Air at up to 0.7 MPa pushes this piston 14.6 mm each way from mid stroke in an 18 mm bore, turning a 22-tooth pinion of module 0.8 and 20 degrees whose axis lies 15.5 mm from the bore's. Along the bore from the pinion axis, a steel stop 10.6 mm across, set 1.5 mm off the bore's axis toward the pinion, waits at 46.6 mm and takes 356 N; the opposite cap begins at 47.5 mm, and the bore wall is broken for 12 mm either side of the pinion. The piston carries at each end an 18 x 13 x 2.6 mm lip seal and a 2.9 mm wide guide ring of 15 mm bore, and must work magnetic switches lying 16.2 mm from its axis on the side away from the pinion, 15 mm outward and 6 mm up or down the pinion's axis; 8,000 a year.

At full stroke the end must meet the stop, so the length is 2 × (46.6 - 14.6) = 64 mm. I make piston and rack in one piece of 303 stainless. It cuts freely, and being practically non-magnetic it lets the field of two 8 mm magnets in its back reach the switches.

The body is turned to 17.6 mm, so the guide rings keep its steel off the bore. Seventeen tooth gaps cover 42.7 mm on a flat 7.5 mm from the axis. The seal grooves begin 27.8 mm from the middle, which keeps each seal 13.2 mm from the pinion axis at full stroke, outside the broken wall.

At that point the end of the flat still clears the pinion's tips by 0.8 mm. Small flats on both end lands, level with the tooth tips, let a fitter's plug hold the rack square while the pinion goes in.

The model, in CadQuery:

```python
"""Rack piston."""

import math
import cadquery as cq

BORE_Y = 15.5
MODULE, TEETH, PRESSURE_ANGLE, BACKLASH = 0.8, 22, 20, 0.06
PITCH_R = MODULE * TEETH / 2
TOOTH_PITCH = math.pi * MODULE
RACK_L, RACK_D, RACK_EDGE = 64, 17.6, 0.4
RACK_GAPS, RACK_FLAT_L = 17, 45.2  # with a stop backed out, the piston meets its cap before its head meets the pinion
RACK_PITCH_Y = BORE_Y - PITCH_R
RACK_TIP_Y = RACK_PITCH_Y + MODULE
RACK_GROOVE_W, CENTRE_DEPTH = 3, 1.8
WEAR_X, WEAR_ROOT_D = 23.7, 15
SEAL_X, SEAL_ROOT_D = 27.8, 13
MAGNET_D = 8
MAGNET_X = 12
MAGNET_FLOOR = 4.2
MAGNET_POCKET_D = MAGNET_D + 0.1
SIDES = (-1, 1)  # the piston's two ends, along x


def turned(outline):
    """A solid of revolution from (radius, length) corners."""
    return cq.Workplane("XZ").polyline([(x, r) for r, x in outline]).close().revolve(360, (0, 0, 0), (1, 0, 0))


r, end = RACK_D / 2, RACK_L / 2
half = [(r, WEAR_X), (WEAR_ROOT_D / 2, WEAR_X), (WEAR_ROOT_D / 2, WEAR_X + RACK_GROOVE_W), (r, WEAR_X + RACK_GROOVE_W), (r, SEAL_X), (SEAL_ROOT_D / 2, SEAL_X),
        (SEAL_ROOT_D / 2, SEAL_X + RACK_GROOVE_W), (r, SEAL_X + RACK_GROOVE_W), (r, end - RACK_EDGE), (r - RACK_EDGE, end), (0, end)]
flank = math.tan(math.radians(PRESSURE_ANGLE))
gap = lambda rise: (TOOTH_PITCH / 2 + BACKLASH) / 2 + rise * flank

rack = turned([(radius, -x) for radius, x in reversed(half)] + half)
rack = rack.cut(
    cq.Workplane("XY", origin=(0, RACK_TIP_Y, 0))
    .box(RACK_FLAT_L, r, RACK_D, centered=(True, False, True))
)

# Flats on both end lands, level with the teeth, by which a setting plug clocks the rack in its bore
rack = rack.cut(
    cq.Workplane("XY", origin=(0, RACK_TIP_Y, 0))
    .pushPoints([(s * end, 0) for s in SIDES])
    .box(2 * (end - SEAL_X) - RACK_GROOVE_W, r, RACK_D, centered=(True, False, True))
)

low, high = -1.25 * MODULE, 1.25 * MODULE
tooth_gap = (
    cq.Workplane("XY")
    .polyline([(-gap(low), low), (gap(low), low), (gap(high), high), (-gap(high), high)])
    .close()
    .extrude(r, both=True)
    .val()
)
rack = rack.cut(
    cq.Workplane("XY", origin=(0, RACK_PITCH_Y, 0))
    .rarray(TOOTH_PITCH, 1, RACK_GAPS, 1)
    .eachpoint(lambda loc: tooth_gap.moved(loc), True)
)

rack = rack.cut(
    cq.Workplane("XZ")
    .workplane(offset=MAGNET_FLOOR)
    .pushPoints([(s * MAGNET_X, 0) for s in SIDES])
    .circle(MAGNET_POCKET_D / 2)
    .extrude(r)
)

# Centre hole
rack = rack.cut(turned([(0, end - CENTRE_DEPTH), (CENTRE_DEPTH * math.tan(math.radians(30)), end), (0, end)]))

result = rack
```
